A hand-launched aircraft of about 3.0 kg lands on its belly on grass at about 9 m/s. Design the sliding sole; there is one on each side, 20 a year.

Datum is the floor's underside, with lengths measured aft from the wing's leading edge. The floor's free strip runs from 45 to 65 mm off the middle. The nose section ends at −4 mm and is pulled off forwards, so the sole must stay behind that. The floor ends at 227 mm. Between the two soles a hatch and its screw heads hang 4 mm below the floor and must not touch the ground. A soft pad will fill the room between sole and floor and will be cut to the sole's shape.

The sole must not dig in, and has to follow the pad as it gives. It is a wear part, changed by the user.

The sole has to slide, flex and survive stones. I use a polycarbonate strip, 1 mm thick and 10 mm wide: tough, yet thin enough to give with the pad. It is cut from sheet on a guillotine, as a laser chars polycarbonate, and bent hot over a simple form, which costs little for a part that gets thrown away.

Its running face lies 10 mm below the floor, so the hatch's screw heads stay 6 mm clear. The level part runs from 11 to 227 mm, nearly the full length of the floor, to spread the landing over the pad.

At the front the strip turns up at 35° round a 12 mm inner radius, so that it rides over grass and clods. The toe ends about 2 mm under the floor, which leaves little edge for a stalk to catch. It stays just behind the joint with the nose, which still comes off forwards.

There are no screw holes: a screw head would wear or catch. The strip is stuck to the pad with solvent-free contact adhesive, as solvents craze polycarbonate. The user pulls a worn one off together with its pad, and sticks a new pair on.

The model, in FreeCAD:

```python
"""Skid. The sole that the aircraft slides on; z = 0 is the floor's underside, and x = 0 the sole's own middle, 51 mm off the aircraft's"""

import math
import FreeCAD as App
import Part
from FreeCAD import Vector

SKID_T = 10
SKID_H = 10
SKID_Y = (-3, 227)
SOLE_T, SOLE_TOE, SOLE_RAMP, SOLE_R = 1, 2, 35, 12

SOLE_RISE = SKID_H - SOLE_T - SOLE_TOE - SOLE_R * (1 - math.cos(math.radians(SOLE_RAMP)))

ramp = math.radians(SOLE_RAMP)
x = -SKID_T / 2
bend_y = SKID_Y[0] + SOLE_RISE / math.tan(ramp) + SOLE_R * math.sin(ramp)
bend_z = SOLE_R + SOLE_T - SKID_H


def on_bend(r, angle):
    """The point of the bend at radius r, angle forward of its lowest point."""
    return Vector(x, bend_y - r * math.sin(angle), bend_z - r * math.cos(angle))


def drawn(lift):
    """The toe's ramp, the bend and the flat, lift below the sole's upper side."""
    r = SOLE_R + lift
    toe = Vector(x, SKID_Y[0] - lift * math.sin(ramp), -SOLE_TOE - lift * math.cos(ramp))
    top, middle, low = [on_bend(r, angle) for angle in (ramp, ramp / 2, 0)]
    end = Vector(x, SKID_Y[1], bend_z - r)
    edges = [
        Part.LineSegment(toe, top).toShape(),
        Part.Arc(top, middle, low).toShape(),
        Part.LineSegment(low, end).toShape(),
    ]
    return edges, toe, end


upper, upper_toe, upper_end = drawn(0)
lower, lower_toe, lower_end = drawn(SOLE_T)

section = Part.Wire(
    upper
    + [Part.LineSegment(upper_end, lower_end).toShape()]
    + lower[::-1]
    + [Part.LineSegment(lower_toe, upper_toe).toShape()]
)

result = Part.Face(section).extrude(Vector(SKID_T, 0, 0))
Part.show(result)
```
